- Leads a robot's cables up through its greased base joint and keeps the grease away from them.
- Datum: the underside of the base's deck, on the joint's axis.
- The deck has a 60 mm bore with an O-ring, and four M4 threads on a 76 mm circle, reached from below.
- Above the deck a gear turns round the tube at about 1,400 rpm, and the robot's body at up to 260°/s, both with 62 mm bores.
- A lip seal for a 60 mm shaft sits in the robot's body, from 146 to 154 mm above the datum. It is pushed over the tube's upper end at assembly.
- Two cable bundles pass side by side, 17 and 23 mm thick. They twist as the joint turns.
- 3,000 a year.

Seal and deck set the outside at 60 mm, and the cables set the inside. The bundles take 17 + 23 = 40 mm side by side, so a 46 mm bore leaves them room to shift, and a 7 mm wall keeps the tube stiff and round under the seal.

I turn it from hollow C45 bar. The seal rubs at only 0.14 m/s, so a finely turned surface should serve without grinding.

The tube ends 164 mm above the datum, 10 mm past the seal. A 1.5 mm chamfer at both ends of the bore spares the cables. On the upper outer edge the same chamfer would fall short: at 45° it leaves a 57 mm end, where a lip seal for a 60 mm shaft needs a lead-in of 15 to 30° from 56 mm or less, so it can fold or cut the lip as the tube slides in. That edge is therefore a taper at 20° to the axis, 5.5 mm long and 56 mm across at the end. Its lower corner is rounded to a 3 mm radius, and the rounding stops 4 mm above the seal. The outside is 0.04 mm under size to enter the deck, and runs 1 mm clear of the turning parts. Below, an 88 mm flange 5 mm thick takes the four screws. Blackening protects the piece.

The model, in build123d:

```python
"""Cable tube."""

import math
from typing import NamedTuple
from build123d import *

FRONT = (1, 0, 0)
LEFT = (0, 1, 0)
UP = (0, 0, 1)
DOWN = (0, 0, -1)
TAP_DRILL = {3: 2.5, 4: 3.3, 5: 4.2, 6: 5, 8: 6.8, 10: 8.5, 16: 14}
CLEAR = {3: 3.4, 4: 4.5, 5: 5.5, 6: 6.6, 8: 9, 10: 11}
LEAD_IN = 0.5
EDGE_BREAK = 0.4
SPIGOT_PLAY = 0.04


class Holes(NamedTuple):
    """Drilled holes whose mouths look along out. With thread, d is tapped that deep; sink is a counterbore (d, depth); pointed ones end in a cone."""
    out: tuple
    spots: list
    d: float
    depth: float
    thread: float = 0
    sink: tuple = (0, 0)
    pointed: bool = False


class Seat(NamedTuple):
    """A stepped bore, (d, depth) from the face at; that face is spot-faced (d, height of what is cleared above it)."""
    out: tuple
    at: tuple
    steps: list
    spot: tuple = ()


class Flat(NamedTuple):
    """A milled face: its middle, its size and the stock on it."""
    out: tuple
    at: tuple
    size: tuple
    stock: float = 6


class Rebate(NamedTuple):
    """A step round a face for a cover's gasket. The cover's bosses sit on the face, and so set the squeeze."""
    out: tuple
    at: tuple
    corners: list


class Rim(NamedTuple):
    """The broken edge of a milled face: round its corners, or on a circle of d from one angle to another. tip: how deep the chamfer mill's point runs."""
    out: tuple
    at: tuple
    corners: list = []
    d: float = 0
    arc: tuple = (0, 360)
    tip: float = 1.5


class Notch(NamedTuple):
    """A round-ended slot in a face that looks along out; it runs from at toward an edge."""
    out: tuple
    at: tuple
    toward: tuple
    length: float
    depth: float = 5
    width: float = 5


def facing(at, out):
    return Plane(origin=at, x_dir=LEFT if out[0] else FRONT, z_dir=out)


def ring(count, circle, at=(0, 0, 0), out=UP, start=0.0):
    """Points evenly spaced on a bolt circle."""
    turns = [math.radians(start + 360 * k / count) for k in range(count)]
    return [tuple(facing(at, out).from_local_coords((circle / 2 * math.cos(t), circle / 2 * math.sin(t), 0))) for t in turns]


def clear_ring(screws, at, out, depth, start=0.0, sink=(0, 0)):
    return Holes(out, ring(*screws[:2], at, out, start), CLEAR[screws[2]], depth, sink=sink)


FOAM_GAP = 1
RIM_GASKET = 3
DECK_UNDER = 110
CABLE_TUBE_D, CABLE_TUBE_TOP = 60, 274
CABLE_TUBE_SCREWS = (4, 76, 4)


def outline(corners):
    """A face within straight edges; a third number rounds that corner."""
    face = Face(Wire.make_polygon([(*c[:2], 0) for c in corners]))
    for x, y, radius in (c for c in corners if len(c) == 3):
        face = face.fillet_2d(radius, [face.vertices().sort_by_distance((x, y, 0))[0]])
    return face if face.normal_at().Z > 0 else -face


def inset(corners, width):
    """Rounded corners, moved so that the outline runs width further in."""
    points = [Vector(c[:2]) for c in corners]
    runs = [(b - a).normalized() for a, b in zip(points, points[1:] + points[:1])]
    turn = math.copysign(1, sum(runs[k - 1].cross(run).Z for k, run in enumerate(runs)))
    moved = []
    for k, (x, y, radius) in enumerate(corners):
        a, b = runs[k - 1], runs[k]
        shift = Vector(0, 0, turn).cross(a + b) * (width / (1 + a.dot(b)))
        moved.append((x + shift.X, y + shift.Y, radius - width * math.copysign(1, turn * a.cross(b).Z)))
    return moved


def slot(d, travel, x, y):
    a, b, r = x - travel / 2, x + travel / 2, d / 2
    return Face(Wire([Edge.make_line((a, y - r), (b, y - r)), Edge.make_three_point_arc((b, y - r), (b + r, y), (b, y + r)),
                      Edge.make_line((b, y + r), (a, y + r)), Edge.make_three_point_arc((a, y + r), (a - r, y), (a, y - r))]))


def pierced(face, *openings):
    return face.cut(*openings).faces()[0]


def turned(profile, at=(0, 0, 0), out=UP, mode=Mode.ADD):
    """Revolves (r, z) corners about the line through at."""
    plane = facing(at, out)
    revolve(Plane(plane.origin, plane.x_dir, -plane.y_dir) * outline(profile), Axis(at, out), mode=mode)


def slab(face, z0, z1, plane=Plane.XY, mode=Mode.ADD):
    extrude(plane.offset(z0) * face, z1 - z0, dir=plane.z_dir, mode=mode)


def drafted(face, height, edge=0.0, draft=1.5):
    """A boss on the XY plane that narrows as it rises (or sinks), with a rounded top edge."""
    solid = Solid.extrude(face, (0, 0, height))
    walls = [f for f in solid.faces() if abs(f.normal_at().Z) < 0.5]
    solid = solid.draft(walls, Plane.XY, draft if height > 0 else -draft)
    return solid.fillet(edge, solid.faces().sort_by(Axis.Z)[-1 if height > 0 else 0].edges()) if edge else solid


def break_edge(rim):
    """Takes a 45 degree chamfer off the rim of a face."""
    plane, beyond = facing(rim.at, rim.out), rim.tip - EDGE_BREAK
    if rim.corners:
        floor = outline(inset(rim.corners, -beyond))
        chip = Solid.extrude(floor, (0, 0, rim.tip)).cut(drafted(floor, rim.tip, draft=45))
        add(plane.offset(-rim.tip) * chip, mode=Mode.SUBTRACT)
    else:
        r, (start, stop) = rim.d / 2, rim.arc
        chip = Rot(0, 0, start) * (Plane.XZ * outline([(r - EDGE_BREAK, 0), (r + beyond, -rim.tip), (r + beyond, 0)]))
        revolve(plane * chip, Axis(rim.at, rim.out), stop - start, mode=Mode.SUBTRACT)


def machine(*cuts):
    """Takes milled faces, seats and holes out of the part being built."""
    for cut in cuts:
        if isinstance(cut, Flat):
            with Locations(facing(cut.at, cut.out)):
                Box(*cut.size, cut.stock, align=(Align.CENTER, Align.CENTER, Align.MIN), mode=Mode.SUBTRACT)
        elif isinstance(cut, Rebate):
            slab(pierced(*(outline(inset(cut.corners, width)) for width in (-8.5, RIM_GASKET + 0.2))), -FOAM_GAP, 1, facing(cut.at, cut.out), Mode.SUBTRACT)
        elif isinstance(cut, Rim):
            break_edge(cut)
        elif isinstance(cut, Notch):
            slab(slot(cut.width, cut.length, cut.length / 2, 0), -cut.depth, 0, Plane(cut.at, cut.toward, cut.out), Mode.SUBTRACT)
        elif isinstance(cut, Seat):
            profile, top = [(0, cut.spot[1]), (cut.spot[0] / 2, cut.spot[1]), (cut.spot[0] / 2, 0)] if cut.spot else [(0, 0)], 0
            for k, (d, depth) in enumerate(cut.steps):
                profile += [(d / 2 + LEAD_IN, -top), (d / 2, -top - LEAD_IN)] if has_lead_in(cut, k) else [(d / 2, -top)]
                profile, top = profile + [(d / 2, -depth)], depth
            turned(profile + [(0, -top)], cut.at, cut.out, Mode.SUBTRACT)
        else:
            steps = [cut.sink] * bool(cut.sink[0]) + ([(cut.d, cut.thread), (TAP_DRILL[cut.d], cut.depth)] if cut.thread else [(cut.d, cut.depth)])
            tops = [0] + [depth for _, depth in steps]
            profile = [(0, 0), *(p for (d, depth), top in zip(steps, tops) for p in ((d / 2, -top), (d / 2, -depth))), (0, -cut.depth - 0.3 * steps[-1][0] * cut.pointed)]
            drill = Solid.revolve(Plane.XZ * outline(profile), 360, Axis.Z)
            add([facing(spot, cut.out).location * drill for spot in cut.spots], mode=Mode.SUBTRACT)


def has_lead_in(seat, step):
    """A step is chamfered if the shoulder above it is wide enough."""
    return step == 0 or seat.steps[step - 1][0] - seat.steps[step][0] >= 7


class Round(NamedTuple):
    """A turned piece from z = start upward; outside and bore are steps (d, up to z). Ends and shoulders are chamfered by edge.
    taper: a lead-in in place of the upper outer chamfer; d at the end, length, radius of its lower corner."""
    start: float
    outside: list
    bore: list = []
    edge: float = 0.5
    taper: tuple = ()


def contour(piece, inside=False):
    """The (r, z) corners of a turned piece's outside or bore, from below upward."""
    steps, sign, c = piece.bore if inside else piece.outside, -1 if inside else 1, piece.edge
    if not steps:
        return [(0, piece.start), (0, piece.outside[-1][1])]
    points, z0 = [], piece.start
    for k, (d, z1) in enumerate(steps):
        r = d / 2
        below, above = (not 0 <= j < len(steps) or sign * (d - steps[j][0]) >= 5 * c for j in (k - 1, k + 1))
        points += ([(r - sign * c, z0), (r, z0 + c)] if below else [(r, z0)]) + ([(r, z1 - c), (r - sign * c, z1)] if above else [(r, z1)])
        z0 = z1
    if piece.taper and not inside:
        end_d, length, radius = piece.taper
        points[-2:] = [(r, z0 - length, radius), (end_d / 2, z0)]
    return points


def lathe(piece):
    turned(contour(piece) + contour(piece, inside=True)[::-1])


CABLE_TUBE = Round(-5, [(88, 0), (CABLE_TUBE_D - SPIGOT_PLAY, CABLE_TUBE_TOP - DECK_UNDER)], [(46, CABLE_TUBE_TOP - DECK_UNDER)], 1.5,
                   (56, 5.5, 3))  # the taper spreads the seal's lip as the tube slides in
CABLE_TUBE_HOLES = clear_ring(CABLE_TUBE_SCREWS, (0, 0, CABLE_TUBE.start), DOWN, 5, 45)


def drilled(piece, *cuts):
    with BuildPart() as part:
        lathe(piece)
        machine(*cuts)
    return part.part


result = drilled(CABLE_TUBE, CABLE_TUBE_HOLES)
```
